At the rear of a robot's base, this panel closes an opening of 84 × 110 mm and carries all that plugs in there; it lies in a recess of 106 × 132 mm. From its centre (right, up, seen from outside) it meets six M4 screws at (±47, 0) and (±47, ±55); two M25 sockets at (±21, 9), each with a flat 11.4 mm below its axis; a DA-15 socket at (−19, 42); M12 air unions at (14, 42) and (32, 42); M4 earth studs at (±27, 29); M4 spacers of an inner plug plate at (±36, 27); and four M3 standoffs at (±33, −12) and (±33, −48), between which a 50 mm cell on a 17 mm wide clip must pass with its plug. The sockets must not turn when plugs are tightened. 1,200 a year are needed, for dry rooms.

Nearly everything here is a hole in a flat plate, so it is laser cut from 2 mm DC01 in one pass, with no press tool to pay for. The steel is soft enough to clinch the standoffs and earth studs, whose 4.2 and 4 mm holes are drilled.

The plate measures 104 × 130 mm. It laps the opening by 10 mm all round and has 1 mm of play in the recess. The M25 holes are D-shaped: 25.4 mm round, with the flat 11.5 mm from the axis, so that the socket's own flat holds it against turning. The DA-15 opening runs on into the holes of its jack posts.

The hatch is 60 × 26 mm. It passes the cell and its clip with room for the lead's plug, and leaves metal round the standoffs. Powder coat protects the plate; the seats of the earth studs stay bare.

The part in build123d (millimetres):

```python
"""Connector panel."""

import math
from collections import namedtuple
from build123d import *

Holes = namedtuple("Holes", "at up d depth thread head through", defaults=(0, None, True))
TOP = (0, 0, 1)
PITCH = {3: 0.5, 4: 0.7, 5: 0.8, 6: 1, 8: 1.25, 32: 1.5}
CLEAR = {3: 3.4, 4: 4.5, 5: 5.5, 6: 6.6, 8: 9}


def pairs(*spots):
    return [(x, side * y) for x, y in spots for side in (1, -1)]


def on(z, spots):
    return [(x, y, z) for x, y in spots]


SHEET = 2
REAM_STOCK = 0.2
REAM_ROOM = 2
PANEL_SIZE = (104, 130)
PANEL_CORNER = 6
PANEL_SCREWS = [(a, b) for a in (-47, 47) for b in (-55, 0, 55)]
SOCKETS, SOCKET_THREAD, PANEL_DSUB, PANEL_AIR = [(-21, 9), (21, 9)], 25, (-19, 42), [(14, 42), (32, 42)]
SOCKET_FLAT = 11.4  # from the axis to the flat on a socket's shank, which its D hole holds against turning
EARTH_BAR_B = 29
EARTH_BAR_STUDS = 54
PANEL_STUDS, STUD_D = [(side * EARTH_BAR_STUDS / 2, EARTH_BAR_B) for side in (-1, 1)], 4
HATCH_AT = (0, -30)
HATCH_SIZE = (60, 26)
BATTERY_PITCH = (66, 36)
PLUG_SPACERS = [(-36, 27), (36, 27)]
AIR_THREAD = 12
DSUB_PITCH = 33.3
DSUB_CUTOUT = (28.8, 11.4)
DSUB_HOLE = 3.1
STANDOFF_D = 4.2


def slope(degrees):
    return math.tan(math.radians(degrees))


def lathe(profile, at=(0, 0), mode=Mode.ADD):
    """Revolves an outline of (diameter, z) about an upright axis."""
    with BuildSketch(Plane.XZ.offset(-at[1]), mode=Mode.PRIVATE) as half:
        Polygon(*[(at[0] + d / 2, z) for d, z in profile], align=None)
    revolve(half.sketch, Axis((*at, 0), (0, 0, 1)), mode=mode)


def mouths(holes, lift=0.0):
    """Where the screws of a set of holes bear: on its counterbores, or lift above its mouths."""
    sunk = holes.head[1] if holes.head else 0
    return [Location(Plane(Vector(p) + Vector(holes.up) * (lift - sunk), z_dir=holes.up)) for p in holes.at]


def drill(*sets):
    """Cuts sets of holes; a blind thread or dowel hole ends in the drill that came before it, and that drill's point."""
    for holes in sets:
        core = holes.d - (PITCH[holes.d] if holes.thread else REAM_STOCK)
        tip = core / 2 * slope(20)
        profile = [(holes.head[0], 3), (holes.head[0], -holes.head[1]), (holes.d, -holes.head[1])] if holes.head else [(holes.d, 0)]
        if holes.through:
            profile += [(holes.d, -holes.depth), (0, -holes.depth)]
        else:
            full, drilled = (holes.thread, holes.depth) if holes.thread else (holes.depth, holes.depth + REAM_ROOM - tip)
            profile += [(holes.d, -full), (core, -full), (core, -drilled), (0, -drilled - tip)]
        with BuildPart(mode=Mode.PRIVATE) as tool:
            lathe([(0, profile[0][1]), *profile])
        with Locations(*mouths(holes._replace(head=None))):
            add(tool.part, mode=Mode.SUBTRACT)


def panel_outline(play=0.0):
    with BuildSketch(mode=Mode.PRIVATE) as outline:
        RectangleRounded(PANEL_SIZE[0] + 2 * play, PANEL_SIZE[1] + 2 * play, PANEL_CORNER + play)
    return outline.sketch


def pierce(d, spots):
    with Locations(*spots):
        Circle(d / 2, mode=Mode.SUBTRACT)


def flat_piece(outline, thickness, *sets):
    with BuildPart() as piece:
        extrude(outline, thickness)
        drill(*sets)
    return piece.part


def dsub_cutout(at):
    """The standard opening, which runs on into the holes of the jack posts."""
    with Locations(at):
        RectangleRounded(*DSUB_CUTOUT, 2, mode=Mode.SUBTRACT)
        SlotCenterToCenter(DSUB_PITCH, DSUB_HOLE, mode=Mode.SUBTRACT)


BATTERY_SCREWS = [(HATCH_AT[0] + x, HATCH_AT[1] + y) for x, y in pairs(*[(s * BATTERY_PITCH[0] / 2, BATTERY_PITCH[1] / 2) for s in (1, -1)])]


def socket_hole():
    """A D, with its flat below."""
    with BuildSketch(mode=Mode.PRIVATE) as hole:
        Circle(SOCKET_THREAD / 2 + 0.2)
        split(bisect_by=Plane.ZX.offset(-SOCKET_FLAT - 0.1))
    return hole.sketch


def connector_panel_outline():
    with BuildSketch(mode=Mode.PRIVATE) as outline:
        add(panel_outline())
        pierce(CLEAR[4], [*PANEL_SCREWS, *PLUG_SPACERS])
        with Locations(*SOCKETS):
            add(socket_hole(), mode=Mode.SUBTRACT)
        pierce(AIR_THREAD + 0.4, PANEL_AIR)
        dsub_cutout(PANEL_DSUB)
        with Locations(HATCH_AT):
            RectangleRounded(*HATCH_SIZE, 3, mode=Mode.SUBTRACT)
    return outline.sketch


BATTERY_STANDOFF_HOLES, PANEL_STUD_HOLES = Holes(on(SHEET, BATTERY_SCREWS), TOP, STANDOFF_D, SHEET), Holes(on(SHEET, PANEL_STUDS), TOP, STUD_D, SHEET)

result = flat_piece(connector_panel_outline(), SHEET, BATTERY_STANDOFF_HOLES, PANEL_STUD_HOLES)
```
